- One on each side of a robot's tower, holding the guide rails of two doors that slide up and down past each other.
- Datum: x outward from the robot's middle, y back from the axle, heights from mid-length.
- Rails: MGN12, 370 long, M3 screws at 0 and ±100. Lower door's rail: seat at x 172, centre y −105. Upper door's: seat at x 180, centre y −74. Carriages are 27 wide.
- Rubber stops screw through the rails' end holes at ±175, and end switches sit at ±212 (M3).
- Floor and roof plates are 632 apart, with M5 screws at x 170, y −118 and −63.
- A shelf flange bears at x 165.5, with M4 at y −94, height 0.
- A guest may push a door with 100 N, half of it on each side.
- 4,000 a year.

Two rail seats must stay parallel over 632 mm, one of them 8 mm further out. An extrusion gives both in one section, so nothing is shimmed or milled. I choose 6063-T6, sawn to length, drilled and tapped in a jig, and anodised black.

The section is 64 mm deep. It is 6.5 thick under the inner rail and 14.5 under the outer, where a 7 × 17 hollow takes out metal and leaves 5 mm for the M3 threads. Round ports run the whole length at the two M5 positions, so the ends need only tapping, 16 deep.

Sideways, its weaker way, the section has about 10,000 mm⁴. Held at its ends alone, it would give 50 × 632³ / (48 × 69,000 × 10,000) = 0.4 mm even if half the guest's push came from the side. The shelf screw at mid-length reduces that further.

The part in FreeCAD (millimetres):

```python
"""Front upright."""

import FreeCAD as App
import Part
from FreeCAD import Vector

SILL_Z = 267
FLOOR_TOP = SILL_Z
ROOF_Z = 899
UPRIGHT_X = 165.5
UPRIGHT_PORTS, PORT_THREAD_L, UPRIGHT_BACK_Y, SHELF_SCREW_Y = [(170, -118), (170, -63)], 16, -58.5, -94
RAIL_X = (172, 180)
RAIL_Y = (-105, -74)
RAIL_SCREW_Z = (-100, 0, 100)
RAIL_STOP_Z = 175
SWITCH_Z = 212
UPRIGHT_L = ROOF_Z - FLOOR_TOP
PITCH = {3: 0.5, 4: 0.7, 5: 0.8, 6: 1, 8: 1.25}
SIDES = (-1, 1)
DOORS = (0, 1)
LEFT = Vector(-1, 0, 0)
RIGHT = Vector(1, 0, 0)
UP = Vector(0, 0, 1)

UPRIGHT_HOLE_Z, RAIL_SEAT_T = (*RAIL_SCREW_Z, -RAIL_STOP_Z, RAIL_STOP_Z, -SWITCH_Z, SWITCH_Z), (RAIL_X[0] - UPRIGHT_X, 5)


def fillet_upright_edges(solid, radius):
    return solid.makeFillet(radius, [e for e in solid.Edges if e.BoundBox.ZLength > UPRIGHT_L / 2])


def front_upright_bar():
    """Two rail seats, one a step outside the other, with a screw port at each end."""
    bottom = -UPRIGHT_L / 2
    points = [(UPRIGHT_X, -122.5), (174.5, -122.5), (174.5, -114), (RAIL_X[0], -112), (RAIL_X[0], -88), (RAIL_X[1], -88), (RAIL_X[1], UPRIGHT_BACK_Y), (UPRIGHT_X, UPRIGHT_BACK_Y)]
    outline = Part.makePolygon([Vector(x, y, bottom) for x, y in points + points[:1]])
    bar = fillet_upright_edges(Part.Face(outline).extrude(UP * UPRIGHT_L), 0.8)
    pocket = Part.makeBox(7, 17, UPRIGHT_L, Vector(171.5 - 7 / 2, -76.5 - 17 / 2, bottom))
    bar = bar.cut(fillet_upright_edges(pocket, 1))
    for x, y in UPRIGHT_PORTS:
        bar = bar.cut(Part.makeCylinder((5 - PITCH[5]) / 2, UPRIGHT_L, Vector(x, y, bottom), UP))
    return bar


upright = front_upright_bar()
for s in SIDES:
    for x, y in UPRIGHT_PORTS:
        upright = upright.cut(Part.makeCylinder(5 / 2, PORT_THREAD_L, Vector(x, y, s * UPRIGHT_L / 2), UP * -s))
for k, depth in zip(DOORS, RAIL_SEAT_T):
    for z in UPRIGHT_HOLE_Z:
        upright = upright.cut(Part.makeCylinder(3 / 2, depth, Vector(RAIL_X[k], RAIL_Y[k], z), LEFT))
upright = upright.cut(Part.makeCylinder(4 / 2, RAIL_SEAT_T[0], Vector(UPRIGHT_X, SHELF_SCREW_Y, 0), RIGHT))

result = upright
Part.show(result)
```
